- Closes the open end of a frame beam on an outdoor machine, so that water and soil stay out.
- The beam is an 80 mm square tube with 4 mm walls and 4 mm inner corner radii. Datum: the tube's axis.
- A 2 mm body panel lies flat over the beam's end. Its last M6 × 16 screw enters here, 17 mm from the axis toward the machine's nearer end, at mid-height.
- The screw only holds the panel; there is no other load.
- Nothing may stand proud of the beam's end.
- Four beam ends per machine, front and rear, left and right: 80 a year. One version for all of them, please.

A thin lid would keep the water out, but the panel's screw also needs a thread here, and a rivet nut would be one more thing to set. So the cap is 8 mm S235, laser cut and tapped M6: more than a full diameter of thread, and the screw's tip ends in the hollow beam.

The cap goes inside the tube, flush with its end, and is welded there all round. The bead stands proud at first, so it must be ground flush before the panel goes on; what is left in the joint only has to seal. The opening is 72 mm, so I cut it 71.5 mm square with 4 mm corners to match the tube's. It is pushed against the wall on the screw's side, which moves its centre 0.25 mm, so the hole sits 16.75 mm off the cap's own centre. The plate is the same on both faces, so turning it suits all four ends.

The part in CadQuery (millimetres):

```python
"""Beam cap. Closes an end beam, and takes the skirt's last screw."""

import cadquery as cq

PLAY = 0.5
POD_REAR = 1050
SKIN = 2
SKIRT_SCREWS_Y = [-1065 + 190 * k for k in range(12)]
BEAM = 80
BEAM_WALL = 4
BEAM_CAP_T = 8
REAR_BEAM_Y = POD_REAR - SKIN - BEAM / 2

cap = (
    cq.Workplane("XY")
    .rect(BEAM - 2 * BEAM_WALL - PLAY, BEAM - 2 * BEAM_WALL - PLAY)
    .extrude(BEAM_CAP_T)
    .edges("|Z")
    .fillet(BEAM_WALL)
    .faces(">Z")
    .workplane(origin=(0, 0, 0))
    .pushPoints([(SKIRT_SCREWS_Y[-1] - REAR_BEAM_Y - PLAY / 2, 0)])
    .hole(6)
)

result = cap
```
